If a castor hits something and stops dead, a 115 kg robot with 6 kg in its hands starts to tip. Four of these, under the corners of the base, must catch it.

- The chassis underside is 70 mm above the floor. The plate is 10 mm thick, with a 9 mm hole at each place for an M8 × 30 screw from above.
- The nearest castor axle, about which the base tips, lies 77 mm further in.
- In normal driving: at least 13 mm clear of the floor.
- It must touch before the robot leans 12°.
- Load: 1,200 N down on one piece, with 600 N of drag along the floor.
- Shop floors, some damp. 200 a year.

The gap to the floor comes first. At 12° a point 77 mm out has sunk 77 × tan 12° = 16 mm, and 13 mm must stay free, so I choose 15 mm. The foot touches at 11°, and its length is 55 mm.

It is a post of C45, 20 mm across, turned from bar, milled with two flats and blackened. The drag is the harder load: 600 N at 55 mm gives 33 N m at the chassis. Levering over the 9.5 mm from the axis to the edge of the top face, that adds about 3.5 kN to the screw, which a tightened M8 carries. The thread is 22 mm deep, and the screw reaches 20 mm into it. A post that is round all the way gives a spanner no hold and can turn with the screw, so this one has two flats, 17 mm across and 12 mm high, starting 10 mm above the lower end. They stop 7 mm short of the drilled hole.

A 4 mm chamfer at the lower end lets the foot slide over an edge instead of digging in. It leaves a face 12 mm across.

CAD program (CadQuery, mm):

```python
"""Safety foot. Hangs clear of the floor outside the castors, and catches the robot when a castor runs into something.
z = 0 is its lower end, 15 mm above the floor; the screw comes in at the top."""

import cadquery as cq

LEAD_IN = 0.5
PITCH = {2.5: 0.45, 3: 0.5, 4: 0.7, 5: 0.8, 6: 1, 8: 1.25, 10: 1.5}
TAP_DRILL = {2.5: 2.05, 3: 2.5, 4: 3.3, 5: 4.2, 6: 5, 8: 6.8, 10: 8.5}
CHASSIS_Z = 70
TIP_FOOT_D = 20
TIP_FOOT_Z = 15
TIP_FOOT_FLATS = (17, 10, 12)  # for a spanner: across them, from the lower end, height


def tapped(workplane, size, depth):
    """Blind threads, drilled three pitches deeper."""
    return workplane.cboreHole(TAP_DRILL[size], size, depth, depth + 3 * PITCH[size])


foot = (
    cq.Workplane("XY")
    .circle(TIP_FOOT_D / 2)
    .extrude(CHASSIS_Z - TIP_FOOT_Z)
    .faces("<Z").edges().chamfer(4)
    .faces(">Z").edges().chamfer(LEAD_IN)
)
foot = tapped(foot.faces(">Z").workplane(origin=(0, 0, 0)), 8, 22)

across, flats_z, height = TIP_FOOT_FLATS  # they hold the post while its screw is tightened
flats = (
    cq.Workplane("XY", origin=(0, 0, flats_z))
    .pushPoints([(0, side * (across + TIP_FOOT_D) / 2) for side in (-1, 1)])
    .rect(2 * TIP_FOOT_D, TIP_FOOT_D)
    .extrude(height)
)

result = foot.cut(flats)
```
